The electrics bay of a benchtop machine opens to the rear through a window 150 x 76 in an 8 mm plate, 109 tall. We need its cover, 200 a year. All positions are seen from behind, from the window's centre.

It is held by M4 threads at (±82, ±35). Frame screws at (±93, 20.5) must stay reachable with a key.

It carries:
- a 60 mm fan at (10, 0), with M4 holes 50 apart in a square, blowing outward through a 57 mm bore;
- a snap-in mains inlet at (-50, 0), cut-out 27.5 x 32, made for a 1.5 mm panel;
- two snap-in cord bushings at (58, 0) and (58, -20), holes 8 mm with flats 7.3 apart;
- an earth stud M4 at (-50, -28), which needs bare conducting metal.

Fingers must not reach the fan.

The snap-in inlet sets the thickness: 1.5 mm. I choose DC01 steel with zinc plating, because the plating conducts under the earth tag, where anodised aluminium would insulate, and the sheet takes a clinched stud. The cover is a flat laser-cut blank, so the cut-outs need no tooling.

At 176 x 100 mm it overlaps the window by 13 mm at the sides and 12 mm above and below, and stops short of the frame screws' centres.

The fan blows through seven slots, 4.5 mm high and 7 mm apart. They are too narrow for a finger. Their lengths, from 32 to 56 mm, follow the round bore and stay clear of the four fan screws. Together they open about 1,410 mm², or 55% of the bore.

The bushing holes have two flats, so a twisted cord can't turn its bushing.

The part in CadQuery (millimetres):

```python
"""Rear cover."""

import cadquery as cq

CLEAR = {3: 3.4, 4: 4.5, 5: 5.5, 6: 6.6, 8: 9}
COVER_EARTH = (-50, -28)
FLAT_RELIEF = (8, 7.3)
REAR_COVER, REAR_COVER_T, REAR_COVER_HOLES = (176, 100), 1.5, (164, 70)
FAN_X, FAN_PITCH, INLET_X, REAR_LEAD_X, REAR_LEAD_ZS = 10, 50, -50, 58, (0, -20)


def rounded_plate(size, radius):
    return cq.Workplane("XY").rect(*size).extrude(REAR_COVER_T).edges("|Z").fillet(radius)


def relief_hole(size, depth):
    """A round hole with two flats, in which a strain relief bushing can't turn."""
    flats = cq.Workplane("XY").rect(2 * size[0], size[1]).extrude(depth)
    return cq.Workplane("XY").circle(size[0] / 2).extrude(depth).intersect(flats)


cover = rounded_plate(REAR_COVER, 4)
cover = cover.cut(rounded_plate((27.5, 32), 1).translate((INLET_X, 0, 0)))  # IEC C14 inlet with fuse

for row, length in zip(range(-3, 4), (32, 46, 54, 56, 54, 46, 32)):
    slot = cq.Workplane("XY").center(FAN_X, 7 * row).slot2D(length, 4.5).extrude(REAR_COVER_T)
    cover = cover.cut(slot)

for z in REAR_LEAD_ZS:
    cover = cover.cut(relief_hole(FLAT_RELIEF, REAR_COVER_T).translate((REAR_LEAD_X, z, 0)))

cover = (
    cover.faces(">Z")
    .workplane(origin=(0, 0, 0))
    .rarray(*REAR_COVER_HOLES, 2, 2)
    .hole(CLEAR[4])
    .pushPoints([COVER_EARTH])
    .hole(4)  # clinch stud M4
    .center(FAN_X, 0)
    .rarray(FAN_PITCH, FAN_PITCH, 2, 2)
    .hole(CLEAR[4])
)

result = cover
```
